Please design the wheel that cranks a bench tester's feed screw. Take distances outward from the wheel's inner face, which runs against a hardened washer 24 mm across.

The shaft is 9.98 mm, reaches 17 mm out, and has a flat centred 6 mm out for an M4 set screw. The base plate's edge reaches 7.3 mm out, 18 mm below the shaft's axis; fingers must not be caught against it. The bench lies 51 mm below the axis, and fingers need 15 mm under the grip, which is 13.5 mm across.

The grip turns on a spindle parallel to the shaft. It has an M5 thread 9.5 mm long, and its shoulder bears on a washer 10 x 1 mm. Turning takes about 0.05 N·m, and I'd like less than 2 N at the hand. It's a lab instrument, often touched and in full view. We need 300 a year.

The hand force sets the smallest crank radius and the bench the largest. At 28.5 mm the force is 0.05/0.0285 = 1.8 N, and 51 - 28.5 - 6.75 leaves 15.75 mm for fingers.

The rim must stand clear of the base's edge, so four spokes are dished outward. The rim starts about 17 mm out, 10 mm beyond the edge. That still lets a finger in, and 18 mm from the axis the spokes' backs are only 6 mm from the edge, so with open gaps a spoke could press a finger against it. A web 4 mm thick therefore closes the gaps between the spokes. It reaches 1.4 mm behind the spokes' backs, because these are flat and would stand out of a flush web, which is conical. So only a smooth face passes the edge, and its distance there, 11.9 - 7.3 = 4.6 mm, stays the same as the wheel turns. The web's inner corners are drawn sharp, but cast with 1 mm radii. Dished spokes blending into a round rim would be slow to mill, and 300 a year won't pay for a die-casting tool, so I have it investment cast in A356 and polished.

Only the working faces are machined. The hub is 25.5 mm across, so that after its chamfer it still covers the 24 mm washer, and is bored 10 mm right through. A boss on the rim, in line with a spoke, is spot-faced 28 mm out. A 1 mm deep recess takes the spindle's washer, which keeps the steel shoulder off the casting. Below it, the M5 hole goes right through the rim.

The part in build123d (millimetres):

```python
"""Handwheel."""

from build123d import *

BEARING_6800 = (10, 19, 5)  # bore, outside, width
WASHER_T = 1
EDGE = 0.6  # chamfer around the hub's inner face
LEAD_IN = 0.3  # chamfer at the mouth of a seat
HUB_D, HUB_L, HUB_SCREW = 25.5, 17, 6
RIM_R, RIM_W, RIM_T, RIM_OFFSET = 28.5, 11.5, 10.5, 23
SPOKES = 4
SPOKE_BLEND = 1.5
SPOKE_ROOT, SPOKE_TIP = (9, 12, 12, 9), (27, 23, 11, 8)  # radius, offset, width, depth
WEB_ROOT, WEB_TIP, WEB_DEPTH = (9, 6.1), (28.5, 18.6), 4.75  # radius and offset of its back; the depth along the shaft makes it 4 mm thick
BOSS_D, BOSS_TOP, SPOT_FACE_D = 12, 28, 14.5
WASHER_SEAT_D = 10.2  # a sunk washer keeps the spindle's shoulder out of the casting
Y = Vector(0, 1, 0)
Z = Vector(0, 0, 1)
ON_PLANE = (Align.CENTER, Align.CENTER, Align.MIN)
UNDER_PLANE = (Align.CENTER, Align.CENTER, Align.MAX)


def facing(at, way, across=None):
    """A place whose z axis points the given way, and its x axis across."""
    return Plane(at, x_dir=across, z_dir=way).location


def bore(d, depth):
    """A flat-bottomed or through hole under each current location."""
    Cylinder(d / 2, depth, align=UNDER_PLANE, mode=Mode.SUBTRACT)


def seat(d, depth):
    """A reamed or bored hole with a lead-in."""
    bore(d, depth)
    Cone(d / 2 - LEAD_IN, d / 2 + LEAD_IN, 2 * LEAD_IN, align=UNDER_PLANE, mode=Mode.SUBTRACT)


def wheel_casting(stock=0):
    """Origin on the hub's inner face; the spokes are dished outward. Hub face and grip boss carry the machining stock."""
    with BuildPart() as spoke:
        for radius, offset, width, depth in (SPOKE_ROOT, SPOKE_TIP):
            with BuildSketch(Plane.YZ.offset(radius)), Locations((0, offset)):
                RectangleRounded(width, depth, 2.5)
        loft()
    with BuildPart() as wheel:
        with Locations((0, 0, HUB_L)):
            Cylinder(HUB_D / 2, HUB_L + stock, rotation=(0, 0, 180 / SPOKES), align=UNDER_PLANE)
        fillet(wheel.edges().sort_by(Axis.Z)[-1], 2)
        with BuildSketch(Plane.XZ.rotated((0, 0, 180 / SPOKES))), Locations((RIM_R, RIM_OFFSET)):
            SlotOverall(RIM_W, RIM_T, rotation=90)
        revolve(axis=Axis.Z)
        with PolarLocations(0, SPOKES):
            add(spoke.part)
        fillet(wheel.edges(Select.NEW), SPOKE_BLEND)
        with BuildSketch(Plane.XZ.rotated((0, 0, 180 / SPOKES))):
            Polygon(WEB_ROOT, WEB_TIP, *[(r, z + WEB_DEPTH) for r, z in (WEB_TIP, WEB_ROOT)], align=None)
        revolve(axis=Axis.Z)  # the web keeps fingers from between spokes and base; corners cast with 1 mm radii
        with Locations((-RIM_R, 0, RIM_OFFSET)):
            Cylinder(BOSS_D / 2, BOSS_TOP + stock - RIM_OFFSET, align=ON_PLANE)
    return wheel.part


casting = wheel_casting()
with BuildPart() as wheel:
    add(casting)
    chamfer(wheel.edges().sort_by(Axis.Z)[0], EDGE)
    with Locations((-RIM_R, 0, BOSS_TOP)):
        Cylinder(SPOT_FACE_D / 2, RIM_W, align=ON_PLANE, mode=Mode.SUBTRACT)  # spot face under the grip
        bore(WASHER_SEAT_D, WASHER_T)
        bore(5, BOSS_TOP)  # M5 for the grip's spindle
    with Locations(facing((0, 0, 0), -Z)):
        seat(BEARING_6800[0], BOSS_TOP)
    with Locations(facing((0, HUB_D / 2, HUB_SCREW), Y)):
        bore(4, HUB_D / 2)  # M4 set screw

result = wheel.part
```
